A lever clamp on a trailer holds an upright 48 mm steel tube by friction, and this is its moving half. Measured from the tube's axis, it hinges on an 8 mm pin 35 mm to the left and 15 mm behind, between two flanges 43 mm apart. An M10 screw passes 30 mm to the right, square to the hinge, and presses on it through a 25 mm washer 38 mm in front of the axis. The screw pulls with up to 5.7 kN. Slackened, the jaw lifts by 2.2 degrees with the screw still in place; with the screw out, it swings open. The tube must not be dented. Yearly need: 60,000, for outdoor use.

The screw is 65 mm from the hinge and the tube 35 mm, so the tube is pressed with 5.7 × 65 / 35 = 10.6 kN. Lipped seats are gentler on it than bare sheet edges, whose sharp corners would bite. I draw a channel from 5 mm S355MC, since plain S355 may crack when bent to 4 mm inside, and turn its edges outwards into two lipped seats, which follow the tube over 110 degrees and reach 60 mm along it from end to end. Only the outer 5 mm of each seat lies flat on the tube, no more than a bare edge would, because the bend takes up the rest. The seats' own cut edges are still drawn sharp where they meet the tube, and would bite too: they must be broken before plating. The mean pressure there is 10,600 / (2 × 5 × 39) = 27 N/mm².

The channel is 42 mm wide, to swing between the flanges. Two legs reach back to the pin and end in full eyes of 10 mm radius round 8.5 mm holes, which leaves 5.75 mm of metal all round.

As the jaw lifts by 2.2 degrees, its front face, 53 mm ahead of the pin, shifts sideways by 53 × sin 2.2° = 2 mm. The screw's hole is therefore a slot, 11 x 13 mm. Holes are pierced after forming, so that the eyes line up. The jaw is zinc plated.

The part in FreeCAD (millimetres):

```python
"""Clamp jaw. It hangs on the pivot pin by two legs; the origin is on the tube's axis."""

from math import radians, tan

import FreeCAD as App
import Part
from FreeCAD import Vector

TUBE_D = 48
JAW_T = 5
JAW_BEND = 4
JAW_L, JAW_W, JAW_FRONT = 90, 42, 38
SEAT_D, SEAT_W, SEAT_ARC = TUBE_D - 0.08, 60, 110  # the jaw is drawn tight on the tube
PIVOT_X = -35
PIVOT_Y = 15
PIVOT_HOLE = 8.5
LEVER_X = 30
LEVER_HOLE, LEVER_SLIDE = 11, 2  # the hole in the jaw is drawn out so that the jaw can lift
EYE_R = JAW_L / 2 + PIVOT_X


def jaw_form(skin):
    """The room inside the jaw's channel and its two lipped seats or, with the sheet as skin, their outside."""
    length = JAW_L + 4 * JAW_T
    front = JAW_FRONT - JAW_T + skin
    half_w = JAW_W / 2 - JAW_T + skin
    seat_end = SEAT_W / 2 + JAW_T - skin

    channel = Part.makeBox(
        length, 2 * front, 2 * half_w, Vector(-length / 2, -front, -half_w)
    )
    seats = Part.makeCylinder(SEAT_D / 2 + skin, 2 * seat_end, Vector(0, 0, -seat_end))
    behind = Part.makeBox(2 * JAW_L, JAW_L, 2 * JAW_L, Vector(-JAW_L, 0, -JAW_L))

    form = channel.fuse(seats).removeSplitter()
    seat_roots = [
        e
        for e in form.Edges
        if isinstance(e.Curve, Part.Circle) and abs(e.CenterOfMass.z) < seat_end - 1
    ]
    form = form.makeFillet(JAW_BEND + JAW_T - skin, seat_roots)

    # behind the tube's axis the flanges stay flat, for the pivot eyes
    form = form.cut(behind).fuse(channel).removeSplitter()
    front_edges = [
        e for e in form.Edges if e.BoundBox.XLength > JAW_L and e.CenterOfMass.y < 0
    ]
    return form.makeFillet(JAW_BEND + skin, front_edges)


def plate(points):
    """A prism over the closed outline, SEAT_W to each side of the XY plane."""
    outline = [Vector(x, y, -SEAT_W) for x, y in points]
    face = Part.Face(Part.makePolygon(outline + outline[:1]))
    return face.extrude(Vector(0, 0, 2 * SEAT_W))


lip_end = JAW_FRONT * tan(radians(SEAT_ARC / 2))

# a full eye round the pivot hole
eye = Part.makeCylinder(EYE_R, 2 * SEAT_W, Vector(PIVOT_X, PIVOT_Y, -SEAT_W))
lips = plate([(0, 0), (-lip_end, -JAW_FRONT), (lip_end, -JAW_FRONT)]).common(
    Part.makeBox(
        JAW_L, 2 * JAW_FRONT, 2 * SEAT_W, Vector(-JAW_L / 2, -JAW_FRONT, -SEAT_W)
    )
)
side = plate(
    [
        (-JAW_L / 2, -JAW_FRONT),
        (JAW_L / 2, -JAW_FRONT),
        (JAW_L / 2, 0),
        (PIVOT_X + EYE_R, 0),
        (PIVOT_X + EYE_R, PIVOT_Y),
        (PIVOT_X - EYE_R, PIVOT_Y),
    ]
)
side = side.cut(
    Part.makeCylinder(
        SEAT_D / 2 + JAW_T + JAW_BEND, 3 * SEAT_W, Vector(0, 0, -1.5 * SEAT_W)
    )
)
side = side.fuse(eye).removeSplitter()
corners = [
    min(side.Edges, key=lambda e: e.CenterOfMass.distanceToPoint(point))
    for point in (Vector(PIVOT_X, 0, 0), Vector(JAW_L / 2, 0, 0))
]
side = side.makeFillet(JAW_T, corners).fuse(lips).removeSplitter()

pivot_hole = Part.makeCylinder(
    PIVOT_HOLE / 2, 2 * SEAT_W, Vector(PIVOT_X, PIVOT_Y, -SEAT_W)
)

lever_r = LEVER_HOLE / 2
lever_end = LEVER_X + LEVER_SLIDE
slot = [
    Part.LineSegment(Vector(LEVER_X, 0, -lever_r), Vector(lever_end, 0, -lever_r)),
    Part.Arc(
        Vector(lever_end, 0, -lever_r),
        Vector(lever_end + lever_r, 0, 0),
        Vector(lever_end, 0, lever_r),
    ),
    Part.LineSegment(Vector(lever_end, 0, lever_r), Vector(LEVER_X, 0, lever_r)),
    Part.Arc(
        Vector(LEVER_X, 0, lever_r),
        Vector(LEVER_X - lever_r, 0, 0),
        Vector(LEVER_X, 0, -lever_r),
    ),
]
lever_hole = Part.Face(Part.Wire([s.toShape() for s in slot])).extrude(
    Vector(0, -JAW_FRONT, 0)
)

jaw = jaw_form(JAW_T).cut(jaw_form(0)).common(side).cut(pivot_hole).cut(lever_hole)

result = jaw.removeSplitter()
Part.show(result)
```
